Where a robot's upper arm tube meets its shoulder casting, a ring of screw heads lies in a shallow recess. This piece covers them, and is what a passing person or box touches there.

- Recess: seat Ø177, 31 mm wide, between shoulders of Ø179.
- Under it: 16 countersunk M6 heads and a pin, all 0.3 mm below the seat.
- Fitting: it waits on the Ø150 tube while the screws go in, then passes one shoulder by hand. It must stay put without glue and come off again.
- Outside: at most Ø184 in place.
- Surroundings: oily dust, hose water.
- Needed: 400 a year.

It must stretch over a shoulder and then grip, so it is a closed rubber ring. NBR stands the oil, and compression moulding suits a plain ring at this volume.

The bore is moulded at Ø175.2, one per cent under the seat. That holds the ring by its own tension, and passing the Ø179 shoulder stretches it by only 2%, easy by hand. The width is the recess's full 31 mm, so the two shoulders keep it from creeping.

It is moulded Ø180 outside, a wall of 2.4 mm. On the seat it grows to about Ø181.7 and stands some 1.4 mm above the shoulders, so a box that brushes past meets rubber first. The outer edges are rounded by 0.5 mm.

The part in CadQuery (millimetres):

```python
"""Shoulder band."""

import cadquery as cq

d = 180
band = 31
band_t = 1.5
STRETCH = 0.01  # a band is this share smaller than its seat, and lies between two shoulders

bore_r = (1 - STRETCH) * (d / 2 - band_t)

result = (
    cq.Workplane("XY")
    .circle(d / 2)
    .extrude(band)
    .edges("%CIRCLE")
    .fillet(0.5)
    .faces(">Z")
    .workplane(origin=(0, 0, band))
    .hole(2 * bore_r)
)
```
